This ring stands still in a conveyor housing and carries the outer track of a sealed ball bearing. It sits in a 40 mm H7 bore, on a seat for rings 11.88 to 12.00 mm wide. Measured from the ball plane at mid-width, eight 6.75 mm balls run on a 29 mm circle with 0.016 mm total diametral clearance, half of it taken here. On each side a 0.3 mm steel seal plate enters from the face. It rests 4.6 mm from the ball plane, and its rim is then rolled out to 36 mm diameter, filling the space up to 5.6 mm. A cage 31 mm across turns inside. The radial load is 4,750 N at standstill, about 2,970 N of it on one ball, with 300 N thrust either way. We need 200,000 a year.

The ball contact decides the material: 100Cr6, hardened to 62 HRC. The ring is forged, turned from both sides, hardened, tempered and ground, and its raceway is honed.

The raceway is 35.758 mm across, with a groove radius of 3.55 mm, 0.53 of the ball's diameter. The 33.2 mm shoulders make the groove 1.28 mm deep, so its flanks take thrust both ways, and they clear the cage by 1.1 mm.

At each side the shoulder ends 4.6 mm from the ball plane and forms the plate's seat. A 36 mm groove, 1 mm wide, takes the rolled rim. Outside it a 35.2 mm ledge, 0.4 mm thick, overlaps the rim by 0.4 mm all round and keeps the plate in.

The outside is ground to 39.995 mm, to slide into the housing. Its corners are chamfered 1.1 mm along and 0.8 mm deep, which leads it in and still leaves about 1.2 mm of steel behind the seal groove.

The model, in OpenSCAD:

```openscad
// Outer ring.

$fn = 96;

HOUSING = 40;
OUTSIDE = HOUSING - 0.005;  // middle of 0 to -0.01
WIDTH = 12;
FACE = WIDTH / 2;
BALL_D = 6.75;
PITCH_D = 29;
OUTER_GROOVE_R = 3.55;
PLAY = 0.016;  // radial clearance, class C3; set by choosing the balls' grade
OUTER_RACE_D = PITCH_D + BALL_D + PLAY / 2;
CORNER_LONG = 1.1;
CORNER_DEEP = 0.8;
LEDGE_D = 35.2;
OUTER_SHOULDER_D = 33.2;
// groove for the seal's rim
SEAT_D = 36;
SEAT_Z = 4.6;
SEAT_W = 1;

upper = [
    [OUTSIDE / 2, FACE - CORNER_LONG],
    [OUTSIDE / 2 - CORNER_DEEP, FACE],
    [LEDGE_D / 2, FACE],
    [LEDGE_D / 2, SEAT_Z + SEAT_W],
    [SEAT_D / 2, SEAT_Z + SEAT_W],
    [SEAT_D / 2, SEAT_Z],
    [OUTER_SHOULDER_D / 2, SEAT_Z],
];
lower = [for (i = [len(upper) - 1 : -1 : 0]) [upper[i][0], -upper[i][1]]];

module groove() {
    translate([OUTER_RACE_D / 2 - OUTER_GROOVE_R, 0])
        circle(r = OUTER_GROOVE_R);
}

module ring() {
    rotate_extrude($fn = 240)
        difference() {
            polygon(concat(upper, lower));
            groove();
        }
}

ring();
```
